Two lift-out water tanks of a robot vacuum's station stand in this part, above mains electrics that no spill may reach. Positions are x from the station's back, y from its middle, z from the table. Each full tank weighs 40 N and measures 180 × 192 mm at its rim, from x 25 and |y| 8.5; its feet stand at z 315. The clean tank's valve at (90, 60) opens on a 7.6 mm nipple 11 mm high. The dirty tank has 11.6 mm sockets at (80, −32) and (125, −32), for like nipples with rubber sleeves. Hoses of 4 mm bore arrive below, one of them a drain at (78, 117). The part rests on a frame at z 312 and screws to the bag room's lugs at (199, ±140), and the rear cover screws to it at y ±198, z 369. The skin is 3 mm thick and 423 mm wide outside at x 48.7, from where its sides lean in by 0.5° both ways; its rear corners have a radius of 45 mm, and its rim is at z 407. Closed-cell foam tape, 1 mm thick and 4 mm wide, seals the part's edge to it at the back and sides, in a gap of 0.7 mm. Openings beside the bag room, |y| 152 to 206, must be closed up to z 448. We need 50,000 a year.

One deep tray catches any spill, so well, couplings and hose spigots are a single moulding in ABS V0, which is right above mains parts. The floor is 3 mm and the walls 2.5 mm.

At the rim a flange carries a kerb 2 mm high, which turns drips back into the well. From there they leave by the drain. Low kerbs round the two screw holes keep a little water on the floor from following the screws. They are only 2.5 mm high, though, as the tanks' undersides lie 0.5 mm above them: 0.2 litres tops them, and a spilt tank holds 3.5, which would seep past the screws onto the mains parts. So both screws are set in neutral-cure silicone sealant, with a bead under the head and the 6.2 mm seat filled flush with the kerb's top. Whoever takes them out must seal them anew.

The flange's sides have a bend at x 48.7, |y| 207.8, where the skin is widest, which keeps the gap at 0.7 mm along the sides. Inside, the skin is there at |y| 208.5, and straight sides would end at 207.2, a gap of 1.3 mm. From the rear corners to x 135 the 1 mm tape wouldn't reach the skin, and drips could run down to the mains parts.

Ribs with sloping tops, between z 343 and 357, centre each tank to 0.45 mm. The nipples end at z 326, so a tank is in line at least 15 mm before it meets them, and their conical tips take up the rest.

Two thin wings close the openings beside the bag room up to z 448.3. Nearly everything draws up or down; only the bosses for the rear cover's screws need two slides.

The part in CadQuery (millimetres):

```python
"""Tank well. Its flange is a tray with a kerb: what is spilt runs into the well, and from there through a hose to the sump."""

import math
import cadquery as cq

DRAFT = 0.5  # least draft of the mouldings
WALL = 2  # the kerb's height, and the floor of the rear cover's screw recesses
THICK = 3  # the well's floor, and the station's skin
CAN_WALL = 2.5  # the well's walls and flange
SIDES = (1, -1)  # left, right
PILOT, CLEAR, BOSS_D = 2.4, 3.2, 6.2  # for 2.9 thread-forming screws
LARGE_HOSE = (4, 6)
CLIP_SEAT = 3.5  # from a spigot's tip to the middle of its clip
SEAT_D = 6.2
STATION_HALF = 211.5
SEAM_X = 48.7
REAR_R = 45
RIM_TOP_Z = 407
REAR_SCREWS = [(s * 198, z) for z in (31, 208.5, 369) for s in SIDES]
RECESS_X = 24
WELL_DRAIN = (78, 117)
WELL_X, WELL_HALF, WELL_Z = (20, 210.5), 206, 312
WELL_SCREWS = [(199, s * 140) for s in SIDES]
WING_X, WING_Y, WING_Z = (210.8, 213.3), (152.2, 206.3), 448.3
GUIDE_RIB_Z, GUIDE_PLAY = (343, 357), 0.45  # ribs with sloping tops lead the tanks onto their couplings
CAN_X, CAN_Y, CAN_Z, CAN_R = (25, 205), (8.5, 200.5), (318, 447), 34  # the 3.5 litre tanks
VALVE = (90, 60)
STANDPIPES = [(80, -32), (125, -32)]
NIPPLE_D = 7.6
NIPPLE_L = 11


def tan(angle):
    return math.tan(math.radians(angle))


def outline(corners, rear_r, front_r):
    """A sketch through the corners, with its rear and front corners rounded."""
    return (
        cq.Sketch()
        .polygon([*corners, corners[0]])
        .vertices("<X")
        .fillet(rear_r)
        .reset()
        .vertices(">X")
        .fillet(front_r)
        .reset()
    )


def prism(sketch, a, b):
    """The sketch drawn from z = a to b; it narrows toward b by the draft."""
    return cq.Workplane("XY", origin=(0, 0, a)).placeSketch(sketch).extrude(b - a, taper=DRAFT)


def bar(x0, x1, y0, y1, a, b, draft=DRAFT):
    """A drafted rib or wall with its root at z = a."""
    return (
        cq.Workplane("XY", origin=((x0 + x1) / 2, (y0 + y1) / 2, a))
        .rect(abs(x1 - x0), abs(y1 - y0))
        .extrude(b - a, taper=draft)
    )


def pins(d, places, a, b, plane="XY", draft=DRAFT):
    """Drafted round bosses, or the cores of holes, with diameter d at a."""
    return cq.Workplane(plane).workplane(offset=a).pushPoints(places).circle(d / 2).extrude(b - a, taper=draft)


def half_width(x):
    """The side walls lean in from the seam, both ways, by the draft."""
    return STATION_HALF - abs(x - SEAM_X) * tan(DRAFT)


def well_outline(grow=0):
    x0, x1, half = WELL_X[0] - grow, WELL_X[1] + grow, WELL_HALF + grow
    return outline([(x0, -half), (x1, -half), (x1, half), (x0, half)], CAN_R + 5 + grow, 12 + grow)


def flange_outline(grow=0):
    """The well's flange ends 0.7 inside the rear cover and the shell, and its sides bend at the seam as theirs do."""
    gap = THICK + 0.7 - grow
    rear, middle, front, x = half_width(0) - gap, half_width(SEAM_X) - gap, half_width(WELL_X[1]) - gap, WELL_X[1] + 0.2 + grow
    corners = [(gap, -rear), (SEAM_X, -middle), (x, -front), (x, front), (SEAM_X, middle), (gap, rear)]
    return outline(corners, REAR_R - gap, 2.5 + grow)


couplings, floor, (knee, top) = [VALVE, *STANDPIPES], WELL_Z + THICK, GUIDE_RIB_Z
inset = (CAN_Z[1] - CAN_Z[0]) * tan(DRAFT) - GUIDE_PLAY + 0.04
rear, front, inner, outer = CAN_X[0] + inset, CAN_X[1] - inset, CAN_Y[0] + inset, CAN_Y[1] - inset
rear_screws = [at for at in REAR_SCREWS if at[1] > WELL_Z]

well = prism(well_outline(), RIM_TOP_Z - 1, WELL_Z)
well = well.union(prism(flange_outline(), RIM_TOP_Z, RIM_TOP_Z - WALL - CAN_WALL))

# two wings close the station's inside beside the bag chamber, when a tank is out
for s in SIDES:
    y0, y1 = s * WING_Y[0], s * WING_Y[1]
    well = well.union(bar(WELL_X[1] - 2, WING_X[1], y0, y1, RIM_TOP_Z, RIM_TOP_Z - CAN_WALL))
    well = well.union(bar(*WING_X, y0, y1, RIM_TOP_Z, WING_Z))

well = well.union(pins(BOSS_D + 0.6, rear_screws, 46, RECESS_X + WALL, "YZ"))
well = well.cut(prism(flange_outline(-1.6), RIM_TOP_Z + 0.1, RIM_TOP_Z - WALL))
well = well.cut(prism(well_outline(-CAN_WALL), RIM_TOP_Z + 0.1, floor))

# guide ribs along the walls
ribs = [(x0, x1, s * y - 0.9, s * y + 0.9) for x0, x1 in ((WELL_X[0] + 1.5, rear), (front, WELL_X[1] - 1.5)) for y in (50, 160) for s in SIDES]
ribs += [(x - 0.9, x + 0.9, s * outer, s * (WELL_HALF - 1.5)) for x in (75, 165) for s in SIDES]
slopes = bar(rear - 3.3, front + 3.3, -outer - 3.3, outer + 3.3, top + 0.1, knee, draft=14)
for rib in ribs:
    well = well.union(bar(*rib, floor - 1, top).cut(slopes))

# between the tanks
gable = (
    cq.Workplane("YZ")
    .polyline([(-inner - 1, WELL_Z), (inner + 1, WELL_Z), (inner + 1, knee - 2), (1, top), (-1, top), (-inner - 1, knee - 2)])
    .close()
    .extrude(220)
)
for rib in [(75, 165, -0.9, 0.9)] + [(x - 1, x + 1, -inner, inner) for x in (75, 165)]:
    well = well.union(bar(*rib, floor - 1, top + 1).intersect(gable))

# kerbs round the screws, which are set in silicone sealant
well = well.union(pins(10, WELL_SCREWS, floor - 1, floor + 2.5))
well = well.cut(pins(SEAT_D, WELL_SCREWS, floor + 3, floor))

# the pins of the tanks' couplings, with conical tips
neck = floor + NIPPLE_L - 2
well = well.union(pins(NIPPLE_D, couplings, floor - 1, neck))
well = well.union(pins(NIPPLE_D - 2 * (NIPPLE_L - 1) * tan(DRAFT), couplings, neck, neck + 2, draft=25))

# moulded spigots, 1 mm over the hose's bore where its spring clip sits, with conical tips
spigots = [*couplings, WELL_DRAIN]
root, tip = WELL_Z + 1, WELL_Z - 10
neck = tip + 1.5
spigot_d = LARGE_HOSE[0] + 1 + 2 * (root - tip - CLIP_SEAT) * tan(DRAFT)
well = well.union(pins(spigot_d, spigots, root, neck))
well = well.union(pins(spigot_d - 2 * (root - neck) * tan(DRAFT), spigots, neck, tip, draft=10))

# deep holes, on core pins with draft
passage = LARGE_HOSE[0] - 0.7
well = well.cut(pins(passage + 0.4, spigots, floor + NIPPLE_L, WELL_Z - 11, draft=0.6))

well = well.cut(pins(CLEAR, WELL_SCREWS, WELL_Z - 1, floor + 1, draft=0))
well = well.cut(pins(PILOT, rear_screws, -30, RECESS_X + 11, "YZ", draft=0))

result = well
```
